The rear of a servo motor holds a brake and an encoder board that must be kept from dust. A cover closes it and carries a cooling fan.

- Motor's rear face: octagon, 177 mm across flats
- Gasket on that face: rubber, 1.5 mm thick, 4 mm wide along the edge; it should be squeezed by about a fifth, however hard the screws are pulled
- Four M5 threads in the face, on a 164 mm circle at the octagon's corners
- Brake and board stand up to 35 mm out of the face
- Fan: 0.7 kg, its mounting plane 73 mm from the face, held by the same four screws
- 0 to 40 °C, with a warm motor behind it
- 1200 a year

The screws pass through fan and cover into the motor, so their pull must not go through the gasket. Four steel tubes inside the cover take it, 10 x 2 and about 73 mm long, each through a 10.2 mm hole in the crown. They stand on the metal and reach up to the fan, 1.2 mm longer than the cover is high, which squeezes the 1.5 mm gasket to 1.2 mm, a fifth. The motor's designer is asked to add them.

Towers moulded inside the cover would save the tubes, but they fail once the screws are pulled hard. An M5 screw at its usual 5.5 N m pulls with about 5.5 kN. A tower's foot, 9.9 mm outside and 6.4 mm inside, has 44 mm², so it bears 125 MPa, more than warm, moist PA6-GF30 can stand. It gives way, and the pull reaches the gasket. The steel tubes bear 110 MPa and shorten by only 0.04 mm. The fan rests on them, holds the cover down on its gasket and covers the 0.1 mm gap round each tube. The squeeze then hangs on the cover's moulded height: a cover 0.2 mm too low leaves only 0.1 mm of the 0.3 mm. So the tubes are cut after the first covers are moulded and have taken up moisture, 1.2 mm longer than these are high. Later covers must keep that height within 0.1 mm, which holds the squeeze between 0.2 and 0.4 mm.

The fan's flange is plastic too, 6 mm thick under the screws. A screw's head, on 33 mm², would press on it with 167 MPa, and the flange would sink over the tubes and push the cover down. So the fan's maker is asked to mould a steel bush into each screw hole, 12 mm outside, 5.5 mm inside and 6 mm long, flush with the mounting plane.

PA6-GF30 stays stiff beside a warm motor, and glass fibre limits its creep under the gasket's push, though not enough for towers under hard-pulled screws. At 1200 a year a small mould is worth having, and it forms shell and holes in one shot.

The shell is an octagon with 3 mm walls, 71.8 mm high, which with the squeezed gasket puts the fan at 73 mm. Walls have 1° of draft. The four holes are straight, as they only go through the 3 mm of the crown. The crown's edge is rounded 5 mm outside and 2 mm inside, which keeps the wall even.

The model, in FreeCAD:

```python
"""Main encoder cover, with its rim at Z = 0 and its crown up. Steel tubes through the crown stand on the motor's rear face, at Z = -1.2, and so set the gasket's squeeze."""

import math
import FreeCAD as App
import Part
from FreeCAD import Vector

DRAFT = 1
TUBE_HOLE = 10.2  # for the steel tubes 10 x 2 that take the screws' pull
square = 174
z = (20, 38, 125, 185, 258)
tie_r = 82
COVER_WALL = 3
COVER_PROUD = 1.5
GASKET_GAP = 1.2
PZ = Vector(0, 0, 1)


def polar(r, angle):
    return r * math.cos(math.radians(angle)), r * math.sin(math.radians(angle))


def ring(r, count, z, start=0):
    return [Vector(x, y, z) for x, y in (polar(r, start + 360 * k / count) for k in range(count))]


def clipped(x, y, corner):
    """A rectangle of half sizes x and y with its corners cut off."""
    half = [(x, corner - y), (x, y - corner), (x - corner, y), (corner - x, y)]
    return [(s * u, s * v) for s in (1, -1) for u, v in half]


def octagon(z, inset=0, r=8):
    """The octagon's wire at height z, its corners rounded about fixed centres."""
    reach = square / 2 - r
    centres = [Vector(x, y, z) for x, y in clipped(reach, reach, square * 0.293 - r * (2 - math.sqrt(2)))]
    radius = r - inset
    ends = []
    for k, centre in enumerate(centres):
        ends.append([centre + Vector(*polar(radius, angle), 0) for angle in (45 * (k - 1), 45 * k)])
    edges = []
    for k, centre in enumerate(centres):
        edges.append(Part.makeCircle(radius, centre, PZ, 45 * (k - 1), 45 * k))
        edges.append(Part.makeLine(ends[k][1], ends[(k + 1) % len(ends)][0]))
    return Part.Wire(edges)


def encoder_cover_body(high, wall=0):
    """The outside of the cover, or with a wall the room inside it."""
    top = high - wall
    inset = wall - COVER_PROUD
    taper = top * math.tan(math.radians(DRAFT))
    body = Part.makeLoft([octagon(0, inset), octagon(top, inset + taper)], True, True)
    return body.makeFillet(5 - wall, [e for e in body.Edges if e.CenterOfMass.z > top - 0.1])


high = z[4] - z[3] - GASKET_GAP
tubes = ring(tie_r, 4, high - COVER_WALL - 1, start=-22.5)

part = encoder_cover_body(high).cut(encoder_cover_body(high, COVER_WALL))
for tube in tubes:
    part = part.cut(Part.makeCylinder(TUBE_HOLE / 2, COVER_WALL + 2, tube, PZ))

result = part
Part.show(result)
```
